- Sits between a flat thrust bearing and a round cross pin, on the lead screw of a car jack, and passes the screw's whole pull to the pin.
- Bearing side: a flat steel race 28 mm across with a 12 mm bore.
- Pin side: a plain cylinder 21.8 mm in diameter, square to the screw. The race's face is 12.9 mm from the pin's axis.
- A screw shank of 11.85 mm, 11.95 mm over its thread, passes through the middle and turns.
- Seat and race must fit between two walls 30.7 mm apart.
- Pull up to 20.5 kN, in grease.
- 200,000 a year, with no budget for machining.

A flat race on a round pin would touch along a line, so the seat has one flat face and one trough of 10.9 mm radius that beds on the pin. The trough also stops the seat from turning with the screw.

The shape has no undercut along the screw's axis, so it's pressed from steel powder, sintered and hardened, and needs no cutting. One punch forms the trough and a second the cheeks beside it.

It's 28 mm across, to back the whole race, and 6 mm high at the cheeks. The 12.9 mm between race and pin axis leaves 2 mm under the trough. The trough is about 17 mm wide, which gives some 320 mm² of projected contact: 20,500 / 320 = 64 MPa. The 12.3 mm bore lets the thread pass at assembly.

The part in FreeCAD (millimetres):

```python
"""Bearing seat."""

import FreeCAD as App
import Part
from FreeCAD import Vector

PIN_PLAY = 0.2
KNEE_HOLE = 22
SHANK_HOLE = 12.3
BEARING_D = 28
SEAT_WEB, SEAT_H = 2, 6
PIN_D = KNEE_HOLE - PIN_PLAY


def ring(outside, bore, height):
    return Part.makeCylinder(outside / 2, height).cut(Part.makeCylinder(bore / 2, height))


pin = Part.makeCylinder(
    PIN_D / 2,
    2 * BEARING_D,
    Vector(0, -BEARING_D, SEAT_WEB + PIN_D / 2),
    Vector(0, 1, 0),
)
seat = ring(BEARING_D, SHANK_HOLE, SEAT_H).cut(pin)  # curved to bed on the trunnion

result = seat
Part.show(result)
```
